Design the finger for an angular air gripper; each gripper has two, facing each other, and we build 4,000 fingers a year.

Take the pivot as origin. The finger turns on a 5 mm pin through a pressed bush of 7.03 mm outside diameter, in a slot 14 mm high. Its drive is a 6.97 mm roller, 3.4 mm wide, whose axis lies 18 mm inboard and moves from 1.6 mm behind the pivot to 4.8 mm ahead. The opposite finger's roller sits on the same axis. Both share a 7 mm clevis, one above the middle plane and one below.

The roller pushes with 172 N along its travel, or 344 N if the other finger runs free. The customer's jaw bolts to the gripping face with two M5 screws 12 mm apart and a 3 mm dowel midway. The tip may reach 45 mm ahead of the pivot.

Two opposed fingers share one clevis, so the arm is 2.9 mm thick and starts 0.25 mm off the middle plane. Turned over, the same piece serves the other side, and the arms pass 0.5 mm apart.

The arm ends in an open 7 mm fork, which lets the roller shift 0.6 mm along it as the finger swings. Contact pressure there is about 800 MPa in normal work, so the piece is milled from 42CrMo4 and its fork induction hardened and ground. Each prong bends at about 230 MPa in the worst case: 356 N at 2.6 mm, on a section 2.9 mm square.

The fork's closed root stops the finger on its roller during assembly, close enough for the pivot pin to find the bush.

Blade and hub are 13.9 mm thick, so the slot guides them with 0.1 mm of play. The blade is 9 mm wide and 37 mm long, with a 5.5 mm radius where it joins the hub.

The model, in OpenSCAD:

```openscad
// Finger.

$fn = 96;

M5 = 5;
EDGE = 0.3;  // lead-in at mouths and edges
LEAD = 0.5;  // lead-in at the fork's mouth, for the roller
DOWEL_D = 3;  // H7 seats for ISO 8734 dowels
DOWEL_CORE_D = 2.8;
SLOT_H = 14;
FINGER_L = 37;
FINGER_OUT = 5;
FINGER_IN = 4;
FINGER_T = SLOT_H - 0.1;
HUB_L = 10;
ARM_HALF = 6;
THROAT_R = 5.5;
HEEL = 1.5;
ARM_L = 21.5;
ARM_T = 2.9;
ARM_OFFSET = 0.25;  // off the middle, so that two like fingers overlap
ARM_TIP = 1;
FORK_W = 7;
FORK_ROOT = 17.7;  // the root stops the finger on its roller at assembly
ARM_ROOT_R = 1;
JAW_FROM_TIP = 5;  // M5 threads for the user's jaws
JAW_PITCH = 12;
JAW_YS = [FINGER_L - JAW_FROM_TIP, FINGER_L - JAW_FROM_TIP - JAW_PITCH];
DOWEL_Y = (JAW_YS[0] + JAW_YS[1]) / 2;
DOWEL_DEPTH = 4;  // seat for the jaw's dowel
DOWEL_CORE_DEPTH = 5;
BUSH_SEAT_D = 7;
eps = 0.01;

// Full-thickness plate of a convex outline, with chamfered rims
module chamfered_plate() {
    hull() {
        linear_extrude(FINGER_T - 2 * EDGE, center = true) children();
        linear_extrude(FINGER_T, center = true) offset(delta = -EDGE) children();
    }
}

// Hole up from z = 0, with a chamfered mouth
module countersunk_hole(d, depth) {
    translate([0, 0, -eps]) cylinder(d = d, h = depth + eps);
    translate([0, 0, -eps]) cylinder(r1 = d / 2 + EDGE + eps, r2 = d / 2, h = EDGE + eps);
}

// Hole through the finger's thickness, with both mouths chamfered
module through_bore(d) {
    for (m = [0, 1])
        mirror([0, 0, m])
            translate([0, 0, -FINGER_T / 2]) countersunk_hole(d, FINGER_T / 2 + eps);
}

// The finger's blade and hub, which have its full thickness
module blade() {
    chamfered_plate()
        polygon([[FINGER_OUT, FINGER_L], [-FINGER_IN, FINGER_L], [-FINGER_IN, -ARM_HALF],
                 [FINGER_OUT - HEEL, -ARM_HALF], [FINGER_OUT, HEEL - ARM_HALF]]);
    chamfered_plate()
        translate([-HUB_L, -ARM_HALF]) square([HUB_L, 2 * ARM_HALF]);

    // Rounded throat between them
    difference() {
        translate([-FINGER_IN - THROAT_R, ARM_HALF - 1, -FINGER_T / 2])
            cube([THROAT_R + 1, THROAT_R + 1, FINGER_T]);
        translate([-FINGER_IN - THROAT_R, ARM_HALF + THROAT_R, 0]) through_bore(2 * THROAT_R);
    }
}

module arm_outline() {
    difference() {
        polygon([[-HUB_L + 1, -ARM_HALF], [-HUB_L + 1, ARM_HALF],
                 [-ARM_L + ARM_TIP, ARM_HALF], [-ARM_L, ARM_HALF - ARM_TIP],
                 [-ARM_L, ARM_TIP - ARM_HALF], [-ARM_L + ARM_TIP, -ARM_HALF]]);
        translate([-FORK_ROOT, 0]) circle(d = FORK_W);
        translate([-ARM_L - 1, -FORK_W / 2]) square([ARM_L + 1 - FORK_ROOT, FORK_W]);
        polygon([[-ARM_L - eps, -FORK_W / 2 - LEAD - eps], [-ARM_L + LEAD, -FORK_W / 2],
                 [-ARM_L + LEAD, FORK_W / 2], [-ARM_L - eps, FORK_W / 2 + LEAD + eps]]);
    }
}

module forked_arm() {
    translate([0, 0, ARM_OFFSET]) linear_extrude(ARM_T) arm_outline();

    // Fillets at the root
    rotate([90, 0, 0])
        linear_extrude(2 * ARM_HALF, center = true)
            difference() {
                translate([-HUB_L - ARM_ROOT_R, ARM_OFFSET - ARM_ROOT_R])
                    square([ARM_ROOT_R + 1, ARM_T + 2 * ARM_ROOT_R]);
                for (z = [ARM_OFFSET - ARM_ROOT_R, ARM_OFFSET + ARM_T + ARM_ROOT_R])
                    translate([-HUB_L - ARM_ROOT_R, z]) circle(ARM_ROOT_R);
            }
}

difference() {
    union() {
        blade();
        forked_arm();
    }

    // Seat for the bush
    through_bore(BUSH_SEAT_D);

    // Threads and dowel hole for a jaw
    for (y = JAW_YS)
        translate([-FINGER_IN, y, 0]) rotate([0, 90, 0])
            countersunk_hole(M5, FINGER_IN + FINGER_OUT + eps);
    translate([-FINGER_IN, DOWEL_Y, 0]) rotate([0, 90, 0]) {
        countersunk_hole(DOWEL_D, DOWEL_DEPTH);
        cylinder(d = DOWEL_CORE_D, h = DOWEL_CORE_DEPTH);
    }
}
```
